- Holds a crosswise rod antenna under a quadcopter's deck; one at the nose, one at the tail, 20,000 a year.
- Datum: aircraft centre on the deck's underside; y points outward to the end in question, z up.
- The rod's axis is at y = 94.8, z = -4.5, at both ends.
- Rod 2.7 mm thick, with a middle hub 3.8 mm across and 9 mm long, and 4 mm caps on its tips. It is flexible, 150 or 277 mm long. Its lead leaves the hub toward the aircraft's centre.
- M3 screws pass at (±12.2, 80) at the nose and (±9.3, 87) at the tail. Each runs in a metal spacer whose 5.6 mm spigot, 2 mm long, touches the deck; a 6.6 mm collar follows below.
- A 2 mm plate lies with its upper face at z = -6. It ends at y = 90 at the tail and at y = 84 at the nose.
- Branches push the rod from any side; it must neither come out nor slide along.

One part can serve both ends if it carries both pairs of holes. They lie 7.6 mm apart, which leaves a 2 mm web between the 5.6 mm bores.

It is injection-moulded TPU, because the rod's 4 mm caps have to be forced through closed eyes only 3.1 mm wide. Once through, the rod cannot leave sideways, whichever way a branch pushes. The eyes are 3.5 mm long, one at each end of a block 28.4 mm wide.

Between them the seat opens toward the aircraft's centre, where the lead comes out. The rod snaps past a 2 mm throat, and the hub drops into a pocket 9.4 mm long that stops it sliding. The block starts at y = 90.5, just clear of the plate.

The ears are 2 mm thick, equal to the spigots. The spacers' collars keep them in place while the screws clamp metal against the deck. Small ribs stiffen the step from ear to block.

The part in CadQuery (millimetres):

```python
"""Dipole holder. Here z = 0 is the deck's upper face, 6 mm above the brief's datum."""

import cadquery as cq

FRAME_T = 6
BELLY_T = 2
SPIGOT_D = 5.6
FRONT_POST = (12.2, -80)
REAR_POST = (9.3, 87)
DIPOLE_Y = 94.8
DIPOLE_Z = -10.5
DIPOLE_D = 2.7
DIPOLE_HUB_L = 9
DIPOLE_HUB_D = 3.8
HOLDER_HALF, HOLDER_Y, HOLDER_Z, HOLDER_CORNER, HOLDER_EAR_T, HOLDER_BARB = 14.2, (90.5, 99), (-14.3, -7.2), (3, 2), BELLY_T, 0.35
HOLDER_EYE_D, HOLDER_EYE_L = 3.1, 3.5  # the dipole's caps squeeze through
HOLDER_EAR = [(5.2, 83.5, 2), (8, 81, 2), (8, 75.8, 4), (16.4, 75.8, 4), (16.4, 86.5, 5), (14.5, HOLDER_Y[0])]
HOLDER_RIB = [(13, 84), (16.4, 84), (16.4, 86.5, 5), (13.6, 92.4), (13, 92.4)]
SIDES = (-1, 1)
FRONT_POSTS = [(s * FRONT_POST[0], FRONT_POST[1]) for s in SIDES]
REAR_POSTS = [(s * REAR_POST[0], REAR_POST[1]) for s in SIDES]


def outline(corners, z):
    """A wire at height z with straight sides through corners (x, y) or (x, y, radius)."""
    points = [cq.Vector(c[0], c[1], z) for c in corners]
    face = cq.Face.makeFromWires(cq.Wire.makePolygon(points, close=True))
    for corner, p in zip(corners, points):
        if len(corner) > 2:
            vertex = min(face.Vertices(), key=lambda v: (v.Center() - p).Length)
            face = face.fillet2D(corner[2], [vertex])
    return face.outerWire()


def flip_x(corners):
    return [(-c[0], *c[1:]) for c in reversed(corners)]


def flip_y(corners):
    return [(c[0], -c[1], *c[2:]) for c in reversed(corners)]


def both_sides(corners):
    return corners + flip_x([c for c in corners if c[0]])


HOLDER_HOLES = flip_y(FRONT_POSTS) + REAR_POSTS


def holder_seat(mouth=HOLDER_Y[0] - 0.5):
    """Open toward the body between the eyes: the rods snap past a throat, and the hub's pocket stops them sliding."""
    seat = cq.Workplane("YZ")
    for diameter, barb, length in ((DIPOLE_D, HOLDER_BARB, 2 * (HOLDER_HALF - HOLDER_EYE_L)), (DIPOLE_HUB_D + 0.1, 0, DIPOLE_HUB_L + 0.4)):
        upper = [(DIPOLE_Y, diameter / 2 - barb - 0.02), (DIPOLE_Y - 1.5, diameter / 2 - barb), (mouth, diameter / 2 + 0.1)]
        plane = cq.Workplane("YZ", origin=(0, 0, DIPOLE_Z))
        throat = plane.polyline(upper + flip_y(upper)).close().extrude(length / 2, both=True)
        seat = seat.add(plane.center(DIPOLE_Y, 0).circle(diameter / 2).extrude(length / 2, both=True).union(throat))
    return seat.combine()


def holder_eye(side, length=HOLDER_EYE_L + 1):
    """Closed all round, so that no push on a rod frees it."""
    start = (side * (HOLDER_HALF - HOLDER_EYE_L), DIPOLE_Y, DIPOLE_Z)
    return cq.Workplane("YZ", origin=start).circle(HOLDER_EYE_D / 2).extrude(side * length)


def make_dipole_holder():
    """Drawn for the tail; its two pairs of holes suit the spacers at the nose and at the tail."""
    (near, far), (low, high), (cut_x, cut_y) = HOLDER_Y, HOLDER_Z, HOLDER_CORNER

    def plan(z, inset):
        return outline(both_sides([(HOLDER_HALF - inset, near + inset * (z < DIPOLE_Z)), (HOLDER_HALF - inset, far - cut_y - inset / 2), (HOLDER_HALF - cut_x - inset / 3, far - inset)]), z)

    block = cq.Solid.makeLoft([plan(low, 0.25), plan(DIPOLE_Z, 0), plan(high, 0.25)], True)
    ears = cq.Workplane("XY").add(outline(both_sides(HOLDER_EAR), -FRAME_T)).toPending().extrude(-HOLDER_EAR_T)
    # the ears run down to the block's top
    slope = cq.Workplane("YZ").polyline([(near - 2, -FRAME_T), (near, high), (near, -FRAME_T)]).close().extrude(20, both=True)
    holder = cq.Workplane(obj=block).union(ears).cut(slope)
    for rib in (HOLDER_RIB, flip_x(HOLDER_RIB)):
        holder = holder.union(cq.Workplane("XY").add(outline(rib, DIPOLE_Z)).toPending().extrude(high - DIPOLE_Z))
    holder = holder.cut(cq.Workplane("XY").pushPoints(HOLDER_HOLES).circle(SPIGOT_D / 2).extrude(low))
    holder = holder.cut(holder_seat())
    for s in SIDES:
        holder = holder.cut(holder_eye(s))
    return holder


result = make_dipole_holder()
```
